The outer end of a robot's elbow joint needs a lid that keeps the bearing grease in and the dust out. We build 120 a year.

Measured outward from the face of the turning hub: the hub is 158 across, with a bore of 89.95. In that bore the outer ring of a tapered roller bearing ends 11.4 below the face, and the lid must not press on it. In the middle stands the shaft, whose end lies 9 above the face. A lock nut 70 across sits on it and ends 8 above the face. Hub and lid turn together round the shaft and nut, so these must never touch the lid. There is no load beyond the odd knock from a box. It comes off only when the bearings are reset.

The lid bears no load and seldom comes off, so a press fit can hold it without screws. A spigot of 90.04 goes into the 89.95 bore with 0.09 mm of squeeze. It is 5 mm long, which leaves 6.4 mm to the bearing's outer ring.

With hardly any load, aluminium 6061-T6 is strong enough, light and quick to turn, and at this number turning needs no tooling.

Outside, the cap is as wide as the hub, 158, and 14 high. Its broad rim lies on the hub's face, so it sets the depth and covers the joint against dust. When the bearings are reset, the cap must come off against the spigot's grip of roughly 1 kN, and a plain round rim gives a puller or lever no hold. So two M8 threads go right through the rim, opposite each other on a circle of 124. Two screws at least 25 long, turned in by equal steps, push the cap off the hub's face. The threads end on that face, outside the spigot, so they let no dust into the bearing.

Inside it is hollowed to 78 across and up to 10 above the face. The nut then has 4 mm all round and the shaft's end 1 mm. The closed end that remains is 4 mm thick, enough for a knock.

CAD program (CadQuery, mm):

```python
"""Elbow cap. z runs outward along the joint's axis; the hub's face lies at z = 236."""

import cadquery as cq

START, HUB_FACE, BORE_END, TOP = 231, 236, 246, 250
SPIGOT_D, CAP_D, BORE_D = 90.04, 158, 78
EDGE = 0.8
CAP_JACK_THREADS = [(62, 0), (-62, 0)]  # M8 screws push the cap off the hub
JACK_D = 8

cap = (
    cq.Workplane("XY", origin=(0, 0, HUB_FACE))
    .circle(CAP_D / 2)
    .extrude(TOP - HUB_FACE)
    .edges("%CIRCLE")
    .chamfer(EDGE)
)
spigot = cq.Workplane("XY", origin=(0, 0, START)).circle(SPIGOT_D / 2).extrude(HUB_FACE - START)
bore = cq.Workplane("XY", origin=(0, 0, START)).circle(BORE_D / 2).extrude(BORE_END - START)

result = (
    cap.union(spigot)
    .cut(bore)
    .faces("<Z")
    .edges()
    .chamfer(EDGE)
    .faces(">Z")
    .workplane(origin=(0, 0, TOP))
    .pushPoints(CAP_JACK_THREADS)
    .hole(JACK_D)
)
```
